A hybrid stepping motor's rotor has two toothed halves with a ring magnet between them. Each half is 10.5 mm long and made of 21 sheets, all to one design.

1. The rotor has 50 teeth. The two halves must stand exactly half a tooth pitch apart, without a fixture to set the angle.
2. The shaft's seat is 15.96 mm across. Its one keyway is 3 mm wide, with a flat floor 6.6 mm from the axis. The sheets are bonded on.
3. The stator's bore is 46.2 mm, with 0.1 mm of air a side. Its teeth are 0.4 of the pitch wide.
4. The teeth are ground to size on the shaft.
5. 10,000 motors a year take 420,000 sheets.

Twenty-one sheets in 10.5 mm are 0.5 mm thick. They are stamped in M400-50A, and 420,000 a year pays for a carbide die.

One design has to give both halves, so the key stands a quarter pitch, 1.8°, off a tooth. Turn one half over and its teeth move to the other side of the key. The halves then stand half a pitch apart on a single keyway. Bore, key and teeth are cut at one station, because any error between them shows up twice.

The key is 2.96 mm wide and ends 0.2 mm above the keyway's floor, so only its flanks locate. They have 0.04 mm of play in the keyway, which could put the halves 0.3° out, so both keys are held against the same flank of the keyway while the bond cures. A relief slot beside each flank keeps corner radii off the shaft.

The teeth are 1.16 mm wide at the ground 46 mm tips, 0.4 of the pitch like the stator's. Their flanks lean 15° to the gap's middle line, 11.4° to the tooth's own, and widen them toward the root, and the gaps have round bottoms.

The sheet is stamped 46.3 mm across, which gives the wheel 0.15 mm a side to grind. At 46 mm, the ground size, it would leave nothing to take off, and any cut that trued the teeth would widen the 0.1 mm of air. The gaps' outlines run 0.4 mm past the ground tips, so they cut right through this stock.

The part in build123d (millimetres):

```python
"""Rotor lamination. The key lies along +X."""

import math
from build123d import *

EDGE = 0.4
LAM_T = 0.5
TOOTH_SHARE = 0.4  # of the pitch
ROTOR_D = 46  # over the ground tips
GRIND = 0.15  # stock on the tips, a side
ROTOR_TEETH = 50
ROTOR_BORE = 16
ROTOR_FLANK, ROTOR_ROOT_R = 15, 0.65
KEY_W, KEY_TIP, KEY_R, KEY_RELIEF = 2.96, 6.8, 0.3, 1
TOOTH_ANGLE = 360 / ROTOR_TEETH


def lean(height, angle):
    """How far a face at this angle moves sideways over this height."""
    return abs(height) * math.tan(math.radians(angle))


def polar(r, angle):
    return r * math.cos(math.radians(angle)), r * math.sin(math.radians(angle))


def outline(points):
    """A face through (x, y) or (x, y, corner radius)."""
    face = Face(Wire.make_polygon([p[:2] for p in points]))
    for x, y, r in (p for p in points if len(p) == 3):
        face = face.fillet_2d(r, [face.vertices().sort_by_distance((x, y, 0))[0]])
    return face if face.normal_at().Z > 0 else -face


def mirrored(points):
    """The points, and back along their mirror image about X."""
    return points + [(p[0], -p[1], *p[2:]) for p in reversed(points) if p[1]]


def tooth_gap(beyond):
    """The gap between two rotor teeth, about +X, out to this far beyond the ground tips."""
    x, y = polar(ROTOR_D / 2, (1 - TOOTH_SHARE) * TOOTH_ANGLE / 2)
    return mirrored([(x + beyond, -y - lean(beyond, ROTOR_FLANK)), (x - lean(y, 90 - ROTOR_FLANK), 0, ROTOR_ROOT_R)])


GAP_ANGLE = TOOTH_ANGLE / 4  # from the key
KEY_RELIEFS = [((KEY_TIP, y), (ROTOR_BORE / 2, y)) for y in (-(KEY_W + KEY_RELIEF) / 2, (KEY_W + KEY_RELIEF) / 2)]  # slots, by the centres of their round ends


def key_outline():
    return mirrored([(ROTOR_BORE / 2 + KEY_RELIEF, -KEY_W / 2), (KEY_TIP, -KEY_W / 2, KEY_R)])


with BuildPart() as lamination:
    with BuildSketch():
        Circle(ROTOR_D / 2 + GRIND)
        with PolarLocations(0, ROTOR_TEETH, GAP_ANGLE):
            add(outline(tooth_gap(EDGE)), mode=Mode.SUBTRACT)
        Circle(ROTOR_BORE / 2, mode=Mode.SUBTRACT)
        add(outline(key_outline()))
        for start, end in KEY_RELIEFS:
            with Locations((Vector(start) + Vector(end)) / 2):
                SlotCenterToCenter(end[0] - start[0], KEY_RELIEF, mode=Mode.SUBTRACT)
    extrude(amount=LAM_T)

result = lamination.part
```
